A touch screen housing of about 1 kg stands at the front of a delivery robot's top tray, and this part joins it to the frame under the tray. From the foot of the housing's back face, at mid-width, the housing has M4 threads at x ±84, 38 and 58 mm up; the frame's vertical front face is 41 mm behind, with 4.5 mm holes at x ±28 and ±84, 6 mm up. The tray's floor lies over the rear half of the space between them at 17.5 mm up; over the front half the tray rises to a ledge, 27.5 to 30 mm up, whose edge leaves only 4 mm free behind the housing. A pod 64 mm wide sticks out of the housing's back from 31 mm up. Guests may push the housing's top edge, 129 mm up, with 50 N; it is seen and wiped, and 200 a year are needed.

The two faces to be joined are parallel, 41 mm apart and at different heights, which makes a Z. I laser cut it from 2 mm mild steel, fold it twice and paint it white. Steel is three times as stiff as aluminium of the same thickness. 3 mm aluminium would be about as stiff, but would leave only 1 mm to the ledge of the tray, which is lowered past the flange; 2 mm steel leaves 2 mm.

The middle web lies directly under the tray's floor. The front flange is 196 mm wide and reaches 66 mm up, past both rows of screws. A 68 mm opening clears the pod by 2 mm a side and leaves two ears of 64 mm.

Their root is the weakest section. A 50 N push acts 100 mm above it: 5 N m on 128 × 2 mm is 59 MPa, a quarter of the yield stress. The rear flange carries four clinch nuts, so its screws go in from the open side of the frame. M4 clinch nuts ask for about 7 mm from their middle to the flange's lower edge, or the edge bulges and holds them less well. A flange that ended level with the housing's foot would leave them 6 mm, so this one reaches 1 mm below it.

The model, in OpenSCAD:

```openscad
// Header bracket. A Z: its rear flange hangs on the frame, its front flange stands behind the housing.
//
// The front is -y. The origin is the middle of the web's underside, 15.5 mm above the housing's foot.

$fn = 96;
eps = 0.1;

WALL = 2.5;  // formed ABS shells
TOP_Z = 856;
TRAY_H = 30;
TRAY_DEEP = 10;
FRONT_Y = -180;
FLOOR = TOP_Z + TRAY_H - TRAY_DEEP;
BEND_R = 2;
CARRIER_W = 200;
CARRIER_SCREW_DROP = 11.5;
NUT_EDGE = 7;  // from the middle of an M4 clinch nut to the flange's lower edge
HEAD_Y = FRONT_Y;
FACE_DEEP = 12;
BACK_DEEP = 27;
HEAD_BACK_Y = HEAD_Y + FACE_DEEP + BACK_DEEP;

// header bracket
BRIDGE_T = 2;
BRIDGE_W = 196;
BRIDGE_UP = 66;
BRIDGE_CORNER = 6;
BRIDGE_SCREWS = [-84, -28, 28, 84];
HEAD_SCREWS = [for (x = [-84, 84], up = [38, 58]) [x, up]];
BRIDGE_L = -CARRIER_W / 2 - HEAD_BACK_Y;
BRIDGE_Z = FLOOR - WALL - BRIDGE_T;
POD_R = 32;
POD_FOOT = 31;
POD_PLAY = 2;
CLEAR_M4 = 4.5;  // clearance hole
CLINCH_M4 = 5.4;  // self-clinching nut's hole

l = BRIDGE_L / 2;
t = BRIDGE_T;
r = BEND_R;
top = TOP_Z + BRIDGE_UP - BRIDGE_Z;
foot = t - CARRIER_SCREW_DROP - NUT_EDGE;  // the rear flange's lower edge

function arc(c, r, from, to, n = $fn / 4) =
    [for (i = [0 : n]) let (a = from + (to - from) * i / n) c + r * [cos(a), sin(a)]];

// The bent sheet from the side, y to the right; the front view trims its top.
module section() {
    front = [r + t - l, r + t];
    rear = [l - r - t, -r];
    polygon(concat(
        [[-l, top + eps]],
        arc(front, r + t, 180, 270),
        arc(rear, r, 90, 0),
        [[l - t, foot], [l, foot]],
        arc(rear, r + t, 0, 90),
        arc(front, r, 270, 180),
        [[t - l, top + eps]]
    ));
}

// The front view; its lower corners lie below the rear flange.
module face() {
    low = foot - 2 * BRIDGE_CORNER;
    offset(r = BRIDGE_CORNER) offset(delta = -BRIDGE_CORNER)
        difference() {
            translate([-BRIDGE_W / 2, low]) square([BRIDGE_W, top - low]);
            // room for the stop button's pod
            translate([-POD_R, TOP_Z + POD_FOOT - BRIDGE_Z])
                offset(r = POD_PLAY) square([2 * POD_R, 2 * top]);
        }
}

difference() {
    intersection() {
        rotate([90, 0, 90])
            linear_extrude(BRIDGE_W + 2 * eps, center = true) section();
        rotate([90, 0, 0])
            linear_extrude(BRIDGE_L + 2 * eps, center = true) face();
    }
    for (p = HEAD_SCREWS)
        translate([p[0], -l, TOP_Z + p[1] - BRIDGE_Z])
            rotate([90, 0, 0]) cylinder(h = 4 * t, d = CLEAR_M4, center = true);
    for (x = BRIDGE_SCREWS)
        translate([x, l, t - CARRIER_SCREW_DROP])
            rotate([90, 0, 0]) cylinder(h = 4 * t, d = CLINCH_M4, center = true);
}
```
